Fixed upper half of a case that keeps a life jacket dry under a drone. Datum: the case's axis; x toward the hinge, 37° above level; y aft; z toward the hull.

- Hull: saddle of 53 mm radius; M4 threads at x = 0, y = −70, 20, 110; cable seal, 10 mm, at y = −112.
- Jacket: 76 mm roll, y −98 to 178. Water sets off its inflator, which lies at y −66 to 4.
- Door below: two 3 x 50 mm pins at x = 50, centred on y = −126 and 169. Sprung, stops at 55°.
- Latch: 1.9 x 5 mm tongues at x = −40, z 3 to 8, slide 10 mm through 4.5 mm door eyes at y = −113 and 206. Their spine runs at z 18 to 23.
- Servo: screws at x = −15, y = −167 and −128, z = 16.
- Line hook: plumb over the axis, 40 mm up; screws at y = −1 and 53. Pull 25 N.
- Jacket at 5 g: 22 N.
- Salt spray. 40 a year.

So many seats at odd angles in one thin shell suit sintered nylon, which needs no mould. It is painted, with its seats masked.

The half tube has a 50.5 mm radius and a 1.3 mm wall, and runs from a rounded nose at y = −252 to y = 220. It clears the saddle by 2.5 mm; an 18 mm pad at each M4 screw bridges that gap, so the shell bears on the saddle at its screws.

Each door eye passes between two lugs 5 mm wide with 0.8 mm to spare a side. The tongue is thus held on both sides of the eye and loaded in shear, not bent. The lugs' mouths flare by 0.8 mm to catch it. A fork steadies the spine.

Behind each of the four hinge knuckles a rib runs over the roof, and takes the springs' thrust and the door's blow at its stop. A lip behind the hinge gap hangs 6 mm below the split and turns spray down the door's wall, away from the jacket. It runs from y = −100 to 143, so it covers the inflator but stops short of the rear hinge. There spray can reach the last 35 mm of the jacket, so the case as drawn doesn't keep all of it dry. A flap of thin, soft rubber must be glued to the shell's outside above the rear hinge, from y = 140 to 194, and hang over the gap onto the door; it bends out of the way as the door opens. A longer lip would foul the door's knuckle and the spring's leg. Until the flap is fitted, the jacket must be taken out and dried after a wet flight.

The part in build123d (millimetres):

```python
"""Left tube shell."""

import math
from functools import cache
from build123d import *

LEAD_IN = 0.8
THICK_SHEET = 1.9
M4_CLEAR = 4.5
LEAD_SEAL = 10
TUBE_R = 50.5
TUBE_SPLIT = 37
TUBE_NOSE, TUBE_NOSE_R, TUBE_SHOULDER, TUBE_TAIL = -252, 15, -150, 220
TUBE_WALL, SADDLE_R, TUBE_SCREWS, TUBE_SEAT, LEAD_Y = 1.3, 53, (-70, 20, 110), 47.5, -112
HINGE_GAP, LATCH_GAP = 3.4, 0.4
TUBE_PAD = 18
DRIP_X, DRIP_THICK, DRIP_DROP, DRIP_ENDS = 45.3, 1.2, 6, (-100, 143)
HINGE_X, HINGES, HINGE_PIN, HINGE_LENGTH, KNUCKLE_D = 50, (-126, 169), 3, 50, 7
DOOR_OPEN = 55  # the jacket falls clear, and the door swings out short of the front leg
HOOP_BORE, HOOP_END = 89, -12  # the ribs behind the shell's knuckles run over its roof
SPRING_WIRE, SPRING_R, SPRING_COILS, SPRING_PITCH, SPRING_LEG, SPRING_LEAN, SPRING_Y = 1, 2.7, 20, 1.4, 14, 35, 5.75
SERVO_AT = (-32, -140, 15)
SERVO_EARS = (-27, 12)
BOLT_X = -40
BOLT_LOW = 3
BOLT_H = 5
BOLT_SPINE = 15
BOLT_GUIDE = 40
CATCHES = (-113, 206)
EYE_WIDTH = 4.5
LUG_WIDTH = 5
LUG_GAP = 0.8
JACKET_FROM = -98
JACKET_LENGTH = 276
HOOK_EARS, HOOK_SEAT, HOOK_LEAD_Z, LEAD_CLIPS = (-41, 13), 40, 45, (-115, -70)


def polar(radius, angle):
    return radius * math.cos(math.radians(angle)), radius * math.sin(math.radians(angle))


def block(x0, x1, y0, y1, z0, z1):
    return Solid.make_box(x1 - x0, y1 - y0, z1 - z0, Plane((x0, y0, z0)))


def rod(diameter, start, way, length):
    return Solid.make_cylinder(diameter / 2, length, Plane(start, z_dir=way))


def prism_along_y(corners, y0, y1):
    return Solid.extrude(Face(Wire.make_polygon([(x, y0, z) for x, z in corners])), (0, y1 - y0, 0))


def mirrored(half):
    """A closed outline from its +x half."""
    return [*half, *((-p[0], *p[1:]) for p in reversed(half))]


def rounded_outline(corners):
    """A face through corners (x, y, radius)."""
    with BuildSketch() as sketch:
        Polygon(*[c[:2] for c in corners], align=None)
        for x, y, radius in corners:
            if radius:
                fillet(sketch.vertices().sort_by_distance((x, y, 0))[0], radius)
    return sketch.sketch


@cache
def tube_body(inset):
    corners = [(0, TUBE_NOSE, 0), (TUBE_NOSE_R, TUBE_NOSE, 18), (TUBE_R, TUBE_SHOULDER, 50), (TUBE_R, TUBE_TAIL, 12), (0, TUBE_TAIL, 0)]
    outline = rounded_outline(mirrored(corners[1:-1])).face()
    with BuildPart() as body:
        with BuildSketch():
            add(Face(outline.outer_wire().offset_2d(-inset)) if inset else outline)
            split(bisect_by=Plane.YZ)
        revolve(axis=Axis.Y)
    return body.part


def about_hinge(radius, angle):
    x, z = polar(radius, angle)
    return HINGE_X + x, z


SPRING_WIDTH = (SPRING_COILS + 2 * SPRING_LEAN / 360) * SPRING_PITCH
KNUCKLES = [(-25, -21), (21, 25)]  # along the pin: the shell's two
DOOR_KNUCKLE = (-20.7, -9.5)


def tube_half(up):
    """Shell (up = 1) or door (up = -1), with what both have at the hinges."""
    split_line = [(-60, up * LATCH_GAP / 2), (-TUBE_R, up * LATCH_GAP / 2), (TUBE_R - 5, up * HINGE_GAP / 2), (60, up * HINGE_GAP / 2)]
    seat = Vector(*about_hinge(SPRING_R + SPRING_WIRE / 2, SPRING_LEAN))
    leg, out = Vector(*polar(1, 90 + SPRING_LEAN)), Vector(*polar(1, SPRING_LEAN))
    pad = [seat + leg * (SPRING_LEG - 5), seat + leg * (SPRING_LEG + 1), seat + leg * (SPRING_LEG + 1) + out * 6, seat + leg * (SPRING_LEG - 5) + out * 6]
    with BuildPart() as half:
        add(tube_body(0))
        add(tube_body(TUBE_WALL), mode=Mode.SUBTRACT)
        for y in HINGES:  # a rib spreads each hinge's load into the wall
            add(prism_along_y([(45, 0), (52, 0), (52, up * 37), (35, up * 37)], y + KNUCKLES[0][0] + 1, y + DOOR_KNUCKLE[1] - 0.5) & tube_body(TUBE_WALL / 2))
        add(prism_along_y([*split_line, (60, up * 60), (-60, up * 60)], -300, 300), mode=Mode.INTERSECT)
        for y in HINGES:
            add(rod(KNUCKLE_D + 0.8, (HINGE_X, y - HINGE_LENGTH / 2 - 0.3, 0), (0, 1, 0), HINGE_LENGTH + 0.6), mode=Mode.SUBTRACT)
            # the spring's leg passes through a slit and bears on a pad
            add(prism_along_y([(p.X, up * p.Y) for p in pad], y + SPRING_Y - SPRING_WIDTH / 2 - 2, y + SPRING_Y + SPRING_WIDTH / 2 + 2) & tube_body(TUBE_WALL / 2))
            for end in (1, -1):
                middle = y + SPRING_Y + end * SPRING_WIDTH / 2
                add(prism_along_y([(46, 0), (54, 0), (54, up * 9), (46, up * 9)], middle - 1, middle + 1), mode=Mode.SUBTRACT)
            for y0, y1 in KNUCKLES if up > 0 else [DOOR_KNUCKLE]:
                add(rod(KNUCKLE_D, (HINGE_X, y + y0, 0), (0, 1, 0), y1 - y0))
                add(prism_along_y([(HINGE_X - 3, 0), (HINGE_X + 1, 0), (HINGE_X, up * 6), (HINGE_X - 2, up * 8), (HINGE_X - 5.5, up * 8), (HINGE_X - 5.5, up * 2)], y + y0, y + y1))
            # two heels meet when the door is open
            heel = [about_hinge(KNUCKLE_D / 2 + 0.4 if up > 0 else 2, up * DOOR_OPEN / 2), about_hinge(6.5, up * DOOR_OPEN / 2), (HINGE_X - 1, up * 9), (HINGE_X - 1, up * 4.1),
                    about_hinge(KNUCKLE_D / 2 + 0.6 if up > 0 else 2, up * 70)]
            add(prism_along_y(heel, y + DOOR_KNUCKLE[0], y + DOOR_KNUCKLE[1]))
            add(rod(HINGE_PIN + 0.3 if up > 0 else HINGE_PIN + 0.5, (HINGE_X, y - HINGE_LENGTH / 2 - 0.2, 0), (0, 1, 0), HINGE_LENGTH + 0.4), mode=Mode.SUBTRACT)
    return half.part


def bolt_way(y0, y1, beside, below, above):
    """A slot for a tongue of the bolt, with a lead-in all round each mouth."""
    with BuildPart() as slot:
        for y, flare in ((y0, LEAD_IN), (y0 + LEAD_IN, 0), (y1 - LEAD_IN, 0), (y1, LEAD_IN)):
            with BuildSketch(Plane.XZ.offset(-y)):
                with Locations((BOLT_X, BOLT_LOW + (BOLT_H + above - below) / 2)):
                    Rectangle(THICK_SHEET + 2 * (beside + flare), BOLT_H + below + above + 2 * flare)
        loft(ruled=True)
    return slot.part


LUG_REACH = EYE_WIDTH / 2 + LUG_GAP + LUG_WIDTH
LATCH_LUGS = [(start, start + LUG_WIDTH) for y in CATCHES for start in (y - LUG_REACH, y + LUG_REACH - LUG_WIDTH)]
SERVO_SCREWS = [(SERVO_AT[0] + 17, SERVO_AT[1] + y) for y in SERVO_EARS]
TETHER_Y = JACKET_FROM + JACKET_LENGTH / 2
UPRIGHT = Rot(0, TUBE_SPLIT, 0) * Pos(0, TETHER_Y)  # the hook's frame in the shell


@cache
def make_left_tube_shell():
    inside = tube_body(TUBE_WALL / 2)
    with BuildPart() as shell:
        add(tube_half(1))
        # a rib from each knuckle carries the spring's thrust and the blow on the heel over the roof
        for y0, y1 in [(y + start, y + end) for y in HINGES for start, end in KNUCKLES]:
            add((block(HOOP_END, TUBE_R, y0, y1, KNUCKLE_D / 2, TUBE_R) & inside) - rod(HOOP_BORE, (0, y0 - 1, 0), (0, 1, 0), y1 - y0 + 2))
        # pads that lie in the hull's saddle
        for y in TUBE_SCREWS:
            add(rod(TUBE_PAD, (0, y, TUBE_SEAT), (0, 0, 1), 10) & rod(2 * SADDLE_R, (0, y - TUBE_PAD, 0), (0, 1, 0), 2 * TUBE_PAD))
        with Locations([(0, y, TUBE_R) for y in TUBE_SCREWS]):
            Cylinder(M4_CLEAR / 2, 12, mode=Mode.SUBTRACT)
        with Locations((0, LEAD_Y, TUBE_R)):
            Cylinder(LEAD_SEAL / 2, 12, mode=Mode.SUBTRACT)
        # a lip behind the hinge gap turns rain and spray down the door's wall, to the drains
        lip = [(DRIP_X, TUBE_R), (DRIP_X, -DRIP_DROP), (DRIP_X + DRIP_THICK, -DRIP_DROP), (DRIP_X + DRIP_THICK, 10), (TUBE_R, 10)]
        add(prism_along_y(lip, *DRIP_ENDS) & inside)
        # a lug on each side of each eye, a fork that steadies the bolt's spine, and posts for the servo
        for y0, y1 in LATCH_LUGS:
            add(block(-60, BOLT_X + 4, y0, y1, 0.6, BOLT_LOW + BOLT_H + 3) & inside)
            add(bolt_way(y0, y1, 0.3, 0.2, 0.4), mode=Mode.SUBTRACT)
        spine, fork = BOLT_LOW + BOLT_SPINE, (BOLT_GUIDE - LUG_WIDTH / 2, BOLT_GUIDE + LUG_WIDTH / 2)
        add(block(-60, BOLT_X + 3.5, *fork, spine + 1.5, TUBE_R) & inside)
        add(block(BOLT_X - THICK_SHEET / 2 - 0.5, BOLT_X + THICK_SHEET / 2 + 0.5, *fork, spine, spine + BOLT_H + 0.6), mode=Mode.SUBTRACT)
        (x, front), (_, back) = SERVO_SCREWS
        add(block(x - 0.8, x + 0.8, front, back, SERVO_AT[2] + 6, TUBE_R) & inside)
        for x, y in SERVO_SCREWS:
            add(rod(7, (x, y, SERVO_AT[2] + 1), (0, 0, 1), 40) & inside)
            add(rod(1.75, (x, y, SERVO_AT[2]), (0, 0, 1), 9), mode=Mode.SUBTRACT)
        # posts for the hook, and clips that keep its lead under the roof
        for y in HOOK_EARS:
            add(UPRIGHT * rod(7, (0, y, HOOK_SEAT), (0, 0, 1), 15) & inside)
            add(UPRIGHT * rod(1.75, (0, y, HOOK_SEAT), (0, 0, 1), 8.5), mode=Mode.SUBTRACT)
        for y in LEAD_CLIPS:
            add(UPRIGHT * block(-2.5, 2.5, y - 2, y + 2, HOOK_LEAD_Z - 2.5, TUBE_R) & inside)
            add([UPRIGHT * cut for cut in (rod(2.6, (0, y - 3, HOOK_LEAD_Z), (0, 1, 0), 6), block(-0.8, 0.8, y - 3, y + 3, HOOK_SEAT, HOOK_LEAD_Z))], mode=Mode.SUBTRACT)
    return shell.part


result = make_left_tube_shell()
```
